A 3 W spot lamp lights up gauges for an outdoor inspection camera and needs a housing on the flat top of the camera pod. The lamp is 17 mm across and 14 deep behind a 20 mm bezel, and it shines forward, parallel to the lens axis. From the pod's front edge, on the centre line, the pod's roof offers a 4.5 mm hole for the lamp's lead at 19 mm and M3 threads at 30 and 41. The lamp has to shed its heat through the housing, rain must not reach the lead, and a hand may shove the housing with 200 N from any side. We'll make 100 a year.

Heat and the shove both point to solid metal, so I mill the housing from 6061-T6 and paint it.

In section it is a trapezium, 37 mm wide at the foot, 19 at the top and 26 high. The wide foot resists a sideways shove: 200 N at the very top pulls each screw with 200 x 26 / 18.5 / 2 = 140 N. A shove from the front puts at most 200 x 26 / 18 = 290 N on the front screw, and M3 takes either. Round the lamp's 17 mm bore there is at least 4.5 mm of metal to carry heat away.

The lamp sits 13 mm up, at half height. Behind it a 6 mm bore meets a 4.5 mm hole from below, right over the hole in the pod, so the lead never comes outside. That alone doesn't keep it dry: rain would creep in round a lamp that is only pushed in, and under a bare foot. So the lamp is glued in all round, under its bezel too, and the whole foot is bedded in sealant before the screws, with thread locker on them, draw it down. The glue makes lamp and housing one spare part.

The housing is 48 mm long, enough to put both screws behind the lead's bore. They go down through the full height, with their heads countersunk in the top.

The model, in CadQuery:

```python
"""Lamp housing. Its front lies on y = 0, its foot on z = 0. The lamp is glued in all round, and the foot is bedded in sealant."""

import cadquery as cq

CLEAR = {1.6: 1.8, 2: 2.4, 2.5: 2.9, 3: 3.4, 4: 4.5, 5: 5.5, 6: 6.6, 8: 9.0}
LAMP_W, LAMP_TOP_W, LAMP_H, LAMP_L, LAMP_D, LAMP_Z = 37, 19, 26, 48, 17, 13
LAMP_SCREW_Y, LAMP_LEAD_Y, LAMP_LEAD_HOLE = (30, 41), 19, 4.5

housing = (
    cq.Workplane("XZ")
    .polyline([(-LAMP_W / 2, 0), (LAMP_W / 2, 0), (LAMP_TOP_W / 2, LAMP_H), (-LAMP_TOP_W / 2, LAMP_H)])
    .close()
    .extrude(-LAMP_L)
    .edges("|Y and >Z")
    .fillet(4)
)
housing = housing.faces("<Y").workplane(origin=(0, 0, LAMP_Z)).hole(LAMP_D, 14)
housing = housing.faces("<Y").workplane(origin=(0, 0, LAMP_Z)).hole(6, LAMP_LEAD_Y + 4)
housing = housing.faces("<Z").workplane(origin=(0, LAMP_LEAD_Y, 0)).hole(LAMP_LEAD_HOLE, LAMP_Z)

# Clearance holes for ISO 10642 heads, 2.24 d across.
housing = (
    housing.faces(">Z")
    .workplane(origin=(0, 0, LAMP_H))
    .pushPoints([(0, y) for y in LAMP_SCREW_Y])
    .cskHole(CLEAR[3], 2.24 * 3, 90)
)

result = housing
```
